Between bouts the crew opens a combat robot's electrics bay, and this is its cover: one a year. From the bay's centre, the opening measures 772 × 380 mm, and ten M6 screws hold the cover at (0, ±210), (±372, ±210) and (±204, ±150) mm. The last four go into ears of the deck, 22 mm wide, that reach into the opening. Fan-cooled motor controllers below need air. Without removing the cover, a hand must reach a pull-out power link at (95, −143), whose loop ends 4.5 mm under it, and a switch and charging jack at (−305, −144) and (−305, −122), about 53 mm down. Upside down, the robot runs with the ground 38 mm beyond the deck on which the cover lies. Opponents and flying debris hit it, and every gram counts toward the class limit.

Air and weight both call for holes, and debris for small ones. I perforate 3.04 mm 5052-H32 with 8 × 20 mm openings, 4 mm bars between them. The laser cuts 1,157 of them row by row, and they take out about 1.5 kg. A sheet this flat also stays well clear of the ground when the robot runs inverted.

The pattern sets the outline: 65 columns at 12 mm and 19 rows at 24 mm, plus one bar, make 784 × 460 mm. That overlaps the bay's opening on all sides.

Two windows replace whole groups of holes, so their edges keep full bars. One, 104 × 92 mm, lies over the power link; the other, 92 × 92 mm, over switch and jack. Both stay open in a bout, so debris too big for the mesh can still get in there and strike link, switch or jack. At each of the ten screws one opening is left out, so that the head bears on solid sheet around its 6.6 mm hole.

The part in FreeCAD (millimetres):

```python
"""Lid."""

import FreeCAD as App
import Part
from FreeCAD import Vector

LID_T = 3.04
CLEAR = {4: 4.5, 5: 5.5, 6: 6.6, 8: 9, 10: 11}  # clearance holes for screws
MESH_PITCH, MESH_COUNT, MESH_BAR = (12, 24), (65, 19), 4  # the lid's perforation
LID_L, LID_W = (count * pitch + MESH_BAR for count, pitch in zip(MESH_COUNT, MESH_PITCH))
LID_WINDOWS = (((72, -132), (104, 92)), ((-270, -132), (92, 92)))  # middle and size: over the power link, over the switch and charging jack
EAR_SCREW = (204, 150)
FLANGE_SCREW_Y, LID_SCREWS_X = 210, (-372, 0, 372)
BOTH = (1, -1)


def mirrored(*points):
    """Each point with its images in the other three quarters."""
    return list(dict.fromkeys((a * x, b * y) for x, y in points for a in BOTH for b in BOTH))


RAIL_LID_SCREWS = [(x, s * FLANGE_SCREW_Y) for s in BOTH for x in LID_SCREWS_X]
EAR_LID_SCREWS = mirrored(EAR_SCREW)
LID_SCREWS = RAIL_LID_SCREWS + EAR_LID_SCREWS


def mesh_holes():
    xs, ys = ([(i - (count - 1) / 2) * pitch for i in range(count)] for count, pitch in zip(MESH_COUNT, MESH_PITCH))
    grid = [(x, y) for x in xs for y in ys]
    left_out = [*LID_WINDOWS, *[(screw, MESH_PITCH) for screw in LID_SCREWS]]
    return [(x, y) for x, y in grid if not any(abs(x - u) < w / 2 and abs(y - v) < h / 2 for (u, v), (w, h) in left_out)]


def make_rect(at, size):
    (x, y), (w, h) = at, size
    corners = [(-1, -1), (1, -1), (1, 1), (-1, 1), (-1, -1)]
    return Part.makePolygon([Vector(x + a * w / 2, y + b * h / 2, 0) for a, b in corners])


hole = [pitch - MESH_BAR for pitch in MESH_PITCH]
openings = [make_rect(at, hole) for at in mesh_holes()] + [make_rect(at, size) for at, size in LID_WINDOWS]
openings += [Part.Wire(Part.makeCircle(CLEAR[6] / 2, Vector(*at, 0))) for at in LID_SCREWS]
outline = make_rect((0, 0), (LID_L, LID_W))
lid = Part.Face([outline, *openings], "Part::FaceMakerBullseye").extrude(Vector(0, 0, LID_T))

result = lid
Part.show(result)
```
